Twenty threaded anchors in each boat, 4,000 a year, hold down deck covers that are opened often at sea. Measured from the top of the 5 mm ledge they sit in, the cover's underside must come to rest about 6 mm up, where its sponge seal is well squeezed; the ledge has an 18 mm hole with a flat, 39 mm across, 4.5 mm below the datum on its underside, and a stainless M10 screw comes from above, reaches 8.5 mm below the datum and is tightened to 10 N m. Salt water stands on the ledge and must not get through, and the anchor can't be held from below.

One turned piece does three jobs: thread, stop and plug. Stainless 316 stands the salt water.

- **Stop.** The 17.8 mm body rises 10.2 mm above the flange, so its top stands 5.7 mm over the ledge. The cover is drawn down onto it, and the seal can't be crushed further.
- **Flange.** It is 38 mm across and 4 mm thick, and is bonded under the ledge. The screw pulls it upward against the ledge. At 10 N m the bond sees about 1 MPa of shear at its rim, so nobody has to hold the bush.
- **Thread.** M10, 17 mm deep in a 21 mm hole. The screw engages over about 14 mm. Stainless on stainless can gall, and a seized screw would tear the flange's bond and spin the bush, so the screw is coated with anti-seize grease, not thread lock, before it first goes in, and again whenever it comes out dry.
- **Plug.** The body reaches 19 mm below the flange's top, which leaves 8 mm of solid metal under the drilled hole. No water passes along the thread.

A 0.5 mm chamfer leads the top through the ledge.

CAD program (CadQuery, mm):

```python
"""Latch bush. With a blind M10 thread; its flange is bonded under the ledge, and takes the screw's torque.

z points up from the flange's top, which lies 4.5 below the ledge's top.
"""

import cadquery as cq

TAP_DRILL = {6: 5, 8: 6.8, 10: 8.5, 12: 10.2}
DECK_WALL = 5
SEAL_GAP = 6
LATCH_BUSH = (17.8, 38, 4, 19)
BUSH_SPOT = 0.5
BUSH_THREAD, BUSH_DRILLED = 17, 21  # blind, so that no water passes; the screw goes in with anti-seize grease, not thread lock

LEDGE_DEEP = DECK_WALL + SEAL_GAP
BUSH_TOP = LEDGE_DEEP - BUSH_SPOT - 0.3  # the cover is drawn down onto it

body, flange, thick, long = LATCH_BUSH
bush = (
    cq.Workplane("XY")
    .workplane(offset=-long)
    .circle(body / 2)
    .extrude(long + BUSH_TOP)
    .faces(">Z")
    .edges()
    .chamfer(0.5)
    .union(cq.Workplane("XY").circle(flange / 2).extrude(-thick))
    .faces(">Z")
    .workplane()
    .hole(10, BUSH_THREAD)
    .faces(">Z")
    .workplane()
    .hole(TAP_DRILL[10], BUSH_DRILLED)
)

result = bush
```
